Everything that turns in a servo motor sits on this shaft, at up to 6,000 rpm with 5.1 Nm at peak. Positions run rearward from the mounting face. A clamping hub grips a plain end, 19 k6, from -40 to 0, with an M6 centre thread. Then come a seal lip for 20 mm (2.5 to 8.5), a bearing 20 x 42 x 12 (12 to 24), a rotor core with end discs, 22 mm bore (42.5 to 83.5) and a 6 x 36 mm key, a brake armature with its shim, 20 mm bore (84 to 99.75), passing 4 Nm through a 6 x 14 mm key, and a bearing 15 x 35 x 11 that locates the rotor (117 to 128). Last is an encoder with a 10 mm bore (132 to 145), held by a central M4 screw. Yearly need: 4,000.

Stress hardly matters: 5.1 Nm gives 4 MPa of shear in the 19 mm end. Seats and order of assembly shape the shaft.

The diameters rise from both ends to a 26 mm collar between front bearing and core. The front bearing goes on from one side. Core, armature, rear bearing and encoder follow from the other, each passing the smaller seats before it reaches its own. The seats are ground 0.01 to 0.04 mm over size for their fits, except the encoder's, which is 0.01 mm under so that it slides on. Between brake and rear bearing the shaft drops to 19.5 mm, so that stretch needs no grinding.

A circlip groove behind the rear bearing fixes the rotor lengthwise. The two keyways lie on opposite sides, which partly evens out the balance.

C45 is turned from both ends on centres. It also hardens locally, which the seal's track needs; that track is hardened before grinding.

The part in CadQuery (millimetres):

```python
"""Motor shaft."""

from math import radians, tan
import cadquery as cq

SEAT = 0.01
PRESS = 0.04
LEAD = 0.5
PITCH = {2.5: 0.45, 3: 0.5, 4: 0.7, 5: 0.8, 6: 1, 8: 1.25}
TAP_DRILL = {2.5: 2.05, 3: 2.5, 4: 3.3, 5: 4.2, 6: 5, 8: 6.8}
DRILL_POINT = 140
FRONT_BEARING = (20, 42, 12)
REAR_BEARING = (15, 35, 11)
SHAFT_CLIP = (14.3, 1)
CLIP_PLAY = 0.1
KEY_W = 6
KEYWAY_DEPTH = 3.5
KEYWAY_W = KEY_W - PRESS  # P9
FRONT_L, WINDING_L, BODY_L, REAR_L = 20, 20, 56, 32
BODY_AT = FRONT_L + WINDING_L
REAR_AT = BODY_AT + BODY_L
FRONT_BEARING_AT = 12
COVER_PILOT_L = 2.5
REAR_FACE = REAR_AT + REAR_L + COVER_PILOT_L
REAR_BEARING_AT = REAR_AT + REAR_L - REAR_BEARING[2]
STACK_AT = 45
STACK_L = 36
CORE_FIT = 0.02
CORE_BORE = 22
DISC_T = 2.5
MOTOR_SHAFT_D, MOTOR_SHAFT_L, MOTOR_THREAD_L, MOTOR_CENTRE_D = 19, 40, 16, 9  # DIN 748; DIN 332 D, M6
SHAFT_END_D = MOTOR_SHAFT_D + SEAT
SHAFT_COLLAR_D, SHAFT_NECK_D, CORE_RELIEF_W, ENCODER_CENTRE_D = 26, 19.5, 0.5, 5.5
BRAKE_L = 17
BRAKE_HUB_AT = 84
BRAKE_BORE = 20
BRAKE_KEY_L = 14
BRAKE_AT = REAR_BEARING_AT - BRAKE_L
BRAKE_KEY_AT = (BRAKE_HUB_AT + BRAKE_AT) / 2
ENCODER_BORE = 10
ENCODER_THREAD_L = 10
SHAFT_END = 145


def turned(steps):
    """A turned piece about Z, from its steps (diameter, z)."""
    points = [(d / 2, z) for d, z in steps]
    return cq.Workplane("XZ").polyline(points).close().revolve(360, (0, 0, 0), (0, 1, 0))


def chamfered(d, z, size, side):
    """The steps of a chamfered corner; side is 1 where the face comes first, -1 where it comes last."""
    return [(d - 2 * size, z), (d, z + side * size)][::side]


def clip_groove(d, clip, start):
    """The steps of a circlip groove in the diameter d."""
    end = start + clip[1] + CLIP_PLAY
    return [(d, start), (clip[0], start), (clip[0], end), (d, end)]


def point_length(d):
    return d / 2 / tan(radians(DRILL_POINT / 2))


def drill_depth(thread, length):
    """A blind tapped hole is drilled three pitches past its thread."""
    return length + 3 * PITCH[thread]


def tapped(thread, length, centre_d):
    """A blind tapped hole, downward from the origin, with a 60 degree centre."""
    drill, depth = TAP_DRILL[thread], drill_depth(thread, length)
    return turned([
        (0, 0), (centre_d, 0), (thread, -(centre_d - thread) / 2 / tan(radians(30))), (thread, -length),
        (drill, -length), (drill, -depth), (0, -depth - point_length(drill))])


ENCODER_STEP, CORE_AT, CORE_SEAT_D = REAR_FACE + 1, STACK_AT - DISC_T, CORE_BORE + CORE_FIT
COLLAR_AT = FRONT_BEARING_AT + FRONT_BEARING[2]
MOTOR_SHAFT_OUTSIDE = [
    (0, -MOTOR_SHAFT_L), *chamfered(SHAFT_END_D, -MOTOR_SHAFT_L, 0.8, 1),
    (SHAFT_END_D, -LEAD), (FRONT_BEARING[0] + SEAT, LEAD),
    (FRONT_BEARING[0] + SEAT, COLLAR_AT), *chamfered(SHAFT_COLLAR_D, COLLAR_AT, 0.3, 1),
    *chamfered(SHAFT_COLLAR_D, CORE_AT, 0.3, -1), (CORE_BORE - 1, CORE_AT),
    (CORE_BORE - 1, CORE_AT + CORE_RELIEF_W), (CORE_SEAT_D, CORE_AT + CORE_RELIEF_W),
    *chamfered(CORE_SEAT_D, BRAKE_HUB_AT, 0.4, -1), (BRAKE_BORE + PRESS, BRAKE_HUB_AT),
    (BRAKE_BORE + PRESS, BRAKE_AT), (SHAFT_NECK_D, BRAKE_AT + 1),
    *chamfered(SHAFT_NECK_D, REAR_BEARING_AT, 0.3, -1), (REAR_BEARING[0] + SEAT, REAR_BEARING_AT),
    *clip_groove(REAR_BEARING[0] + SEAT, SHAFT_CLIP, REAR_BEARING_AT + REAR_BEARING[2]),
    *chamfered(REAR_BEARING[0] + SEAT, ENCODER_STEP, LEAD, -1), (ENCODER_BORE - SEAT, ENCODER_STEP),
    *chamfered(ENCODER_BORE - SEAT, SHAFT_END, LEAD, -1), (0, SHAFT_END)]

brake_keyway = (
    cq.Workplane("XZ", origin=(0, BRAKE_BORE / 2 - KEYWAY_DEPTH, BRAKE_KEY_AT))
    .slot2D(BRAKE_KEY_L, KEYWAY_W, 90)
    .extrude(-KEY_W)
)
core_keyway = (
    cq.Workplane("XZ", origin=(0, KEYWAY_DEPTH - CORE_BORE / 2, STACK_AT + STACK_L / 2))
    .slot2D(STACK_L, KEYWAY_W, 90)
    .extrude(KEY_W)
)
motor_thread = (
    tapped(6, MOTOR_THREAD_L, MOTOR_CENTRE_D)
    .rotate((0, 0, 0), (1, 0, 0), 180)
    .translate((0, 0, -MOTOR_SHAFT_L))
)
encoder_thread = tapped(4, ENCODER_THREAD_L, ENCODER_CENTRE_D).translate((0, 0, SHAFT_END))

result = (
    turned(MOTOR_SHAFT_OUTSIDE)
    .cut(brake_keyway)
    .cut(core_keyway)
    .cut(motor_thread)
    .cut(encoder_thread)
)
```
